Two brass studs at the robot's tail meet the sprung pins of the charging dock. Design the block that holds them and keeps them off the chassis. They carry 40 A at up to 28 V.

Zero is midway between the studs, on the outer face of the tail plate, which is 3 mm aluminium. The studs sit at ±13 mm, level. Their heads must seat 14 mm out from the plate. Each stud is 5 mm thick with a 5.3 mm knurl along the first 4 mm under its 12 mm head, and is drawn tight by a nut on its other end, beginning 20 mm behind the head's seat. The plate has a window of 46 x 16 mm and 3.4 mm holes at ±30 mm. Below, a skirt comes up to 11 mm under the studs' line. We build 1,500 a year.

The block is an insulator beside a 40 A joint, so it is moulded in flame-rated PC-ABS. It is a hollow cap of 78 x 21 mm, 14 mm deep, with 2.5 mm walls. Its lower edge is 10.5 mm under the studs' line and clears the skirt.

Two sleeves of about 10 mm run back from the face for 20 mm, through the plate's window and 3 mm beyond it. Metal and chassis so stay apart all the way, and the nuts tighten on the sleeves' ends behind the plate.

The sleeves' bores taper from 5.45 mm at the back to 5.07 mm at the face, where the 5 mm stud still passes. This is draft for the core pins, and the narrow end is where the 5.3 mm knurl bites, so that the stud can't turn under its nut. The knurl is 0.16 to 0.23 mm oversize along its whole length. With bores of 5.6 mm at the back it would hardly bite: it would be 0.08 mm larger than the bore at the face and only 0.01 mm larger 4 mm further back, and the moulding's tolerance can use that up. Two bosses at ±30 mm take tapping screws from behind the plate, so no screw shows at the front.

The model, in CadQuery:

```python
"""Charge block."""

import cadquery as cq

ROOT_R = 0.6
BOSS_D, PILOT_D = 6.4, 2.4  # for 2.9 tapping screws
CHARGE_BLOCK = (78, 21, 14)
CHARGE_WALL = 2.5
CHARGE_SCREW_PITCH = 60
CONTACT_PITCH = 26
CONTACT_TUBE_D = 10
CONTACT_TUBE_L = 20
KNURL_D = 5.3


def pair(pitch):
    return [(-pitch / 2, 0), (pitch / 2, 0)]


def roots(part, z):
    """The edges where bosses rise from the level face at the height z."""
    return part.edges("%CIRCLE").filter(lambda e: abs(e.Center().z - z) < 0.01 and e.radius() > BOSS_D / 2 - 0.1)


def charge_block_body(wall):
    outline = (
        cq.Sketch()
        .rect(CHARGE_BLOCK[0] - 2 * wall, CHARGE_BLOCK[1] - 2 * wall)
        .vertices()
        .fillet(4 - wall)
        .reset()
    )
    return (
        cq.Workplane("XY")
        .placeSketch(outline)
        .extrude(CHARGE_BLOCK[2] - wall, taper=1)
        .faces(">Z")
        .edges()
        .fillet(3.2 - wall)
    )


face = CHARGE_BLOCK[2]
inner = cq.Plane(origin=(0, 0, face - CHARGE_WALL), xDir=(1, 0, 0), normal=(0, 0, -1))

# sleeves that keep the studs off the chassis
sleeves = (
    cq.Workplane(inner)
    .pushPoints(pair(CONTACT_PITCH))
    .circle((CONTACT_TUBE_D + 0.6) / 2)
    .extrude(CONTACT_TUBE_L - CHARGE_WALL, taper=1)
)
bosses = (
    cq.Workplane(inner)
    .pushPoints(pair(CHARGE_SCREW_PITCH))
    .circle(BOSS_D / 2)
    .extrude(face - CHARGE_WALL, taper=1)
)

# the knurls bite in the narrow ends
contact_holes = (
    cq.Workplane("XY")
    .workplane(offset=face - CONTACT_TUBE_L)
    .pushPoints(pair(CONTACT_PITCH))
    .circle((KNURL_D + 0.15) / 2)
    .extrude(CONTACT_TUBE_L, taper=0.55)
)
pilots = (
    cq.Workplane("XY")
    .pushPoints(pair(CHARGE_SCREW_PITCH))
    .circle(PILOT_D / 2)
    .extrude(face - CHARGE_WALL + 0.5, taper=0.6)
)

block = charge_block_body(0).cut(charge_block_body(CHARGE_WALL)).union(sleeves).union(bosses)
block = roots(block, face - CHARGE_WALL).fillet(ROOT_R)

result = block.cut(contact_holes).cut(pilots)
```
